- Closes the foot of a height-adjustable patient table round its drives.
- Datum: floor, middle of the pedestal, x toward the foot end. It stands on a base plate at z = 20.
- Fixing blocks with M5 threads at x ±200, z 45, faces at y ±178.5.
- Inside, a lift frame reaches x −347 at y ±142, its screw heads x −355 at y ±139, and a drip roof x 322 at y ±146.
- Outside, a folding rubber bellows comes down round it. Its inside is y ±182 at x 240, and it ends at x 380.
- A tilting frame can come down to z 313 at x 375, rising 0.3 mm per mm toward the head. The bellows hangs from it, so the control raises the table as it tilts, and keeps the frame at about z 388 or above there.
- The shell above has its rim at z 332 when raised, with a soft edge down to 317. Technicians need the drives without dismantling the table.
- Mops, fluids, shoes. 200 a year.

Moving parts inside and folding rubber outside leave a narrow ring of space, so the wall has to be thin. A 1.5 mm sheet of 304 stands up to mops and disinfectant. It is laser-cut flat, rolled at four corners and welded at one seam.

The outside is 780 × 360 mm with 135 mm corners. That passes about 2 mm inside the bellows at x 240, and 5 mm inside at the foot end. The corners still clear the lift frame's screw heads by about 7 mm.

The top edge is at z 340, 8 mm above the raised shell's rim. From x 210 to the foot end it dips to 310, since the tilting frame can come down to 313 there. At 313 the frame itself misses the edge by 3 mm, but it would pinch the bellows, so the folds rely on the control. The price is a 7 mm gap under the shell's soft edge at full height.

With no flange or lid, four screws out let it slide up into the raised shell, and the drives lie open. Left to itself there, about 7.5 kg of thin-edged sheet can drop on the hands below. So four loose steel bars, 30 × 5 × 275 mm, are asked of the table's designer, to go with each table. Each stands on the base plate, so that it can't swing, and the skirt's own screw holds it to the fixing block through a 5.5 mm hole, 25 mm up. A 5 mm peg, 12 mm long and 240 mm above that hole, hooks from outside into a screw hole of the raised skirt. The blocks' faces lie 1.5 mm inside the skirt's, so the bars press the sheet inward and the pegs stay in. A second technician holds the skirt up until all four bars are tight, and again from before the first is loosened until the skirt is down. While the bars are in, the table's lift and tilt must stay switched off: they hold the skirt's top at z 580, and 46 mm below full height the ring that carries the shell would land on it. Full tilt would bring the frame within 43 mm of the dipped edge, and pinch the folds, for which the control otherwise keeps about 78 mm.

CAD program (OpenSCAD, mm):

```openscad
// Skirt.

$fn = 360;

eps = 0.1;
CLEARANCE = 5.5;  // for M5
FLOOR_THICK = 20;
SKIRT_X = [-405, 375];
SKIRT_HALF = 180;
SKIRT_R = 135;
SKIRT_TOP = 340;
SKIRT_THICK = 1.5;  // slim enough to pass inside the bellows' folds
SKIRT_DIP = 30;  // at the foot end, where the bellows frame comes down
SCREW_X = [-200, 200];
SCREW_HIGH = 25;  // above the skirt's lower edge

module rectangle(x0, x1, y0, y1, r) {
    hull()
        for (x = [x0 + r, x1 - r], y = [y0 + r, y1 - r])
            translate([x, y]) circle(r);
}

module block(x0, x1, y0, y1, z0, z1, r) {
    translate([0, 0, z0])
        linear_extrude(z1 - z0)
            rectangle(x0, x1, y0, y1, r);
}

// With the table raised and its four screws out, it slides up into the shell and opens the way to the drives.
// Four loose bars then hold it by its screw holes.
module skirt() {
    x0 = SKIRT_X[0];
    x1 = SKIRT_X[1];
    t = SKIRT_THICK;
    corner = x1 - SKIRT_R;
    low = SKIRT_TOP - SKIRT_DIP;

    difference() {
        block(x0, x1, -SKIRT_HALF, SKIRT_HALF, FLOOR_THICK, SKIRT_TOP, SKIRT_R);
        block(x0 + t, x1 - t, t - SKIRT_HALF, SKIRT_HALF - t, FLOOR_THICK - eps, SKIRT_TOP + eps, SKIRT_R - t);

        // the dip, with a sloped start
        rotate([90, 0, 0])
            linear_extrude(2 * (SKIRT_HALF + eps), center = true)
                polygon([
                    [corner - 2 * SKIRT_DIP - eps, SKIRT_TOP + eps],
                    [corner - SKIRT_DIP, low],
                    [x1 + eps, low],
                    [x1 + eps, SKIRT_TOP + eps]
                ]);

        // screw holes, through both sides
        for (x = SCREW_X)
            translate([x, 0, FLOOR_THICK + SCREW_HIGH])
                rotate([90, 0, 0])
                    cylinder(h = 2 * (SKIRT_HALF + eps), d = CLEARANCE, center = true);
    }
}

skirt();
```
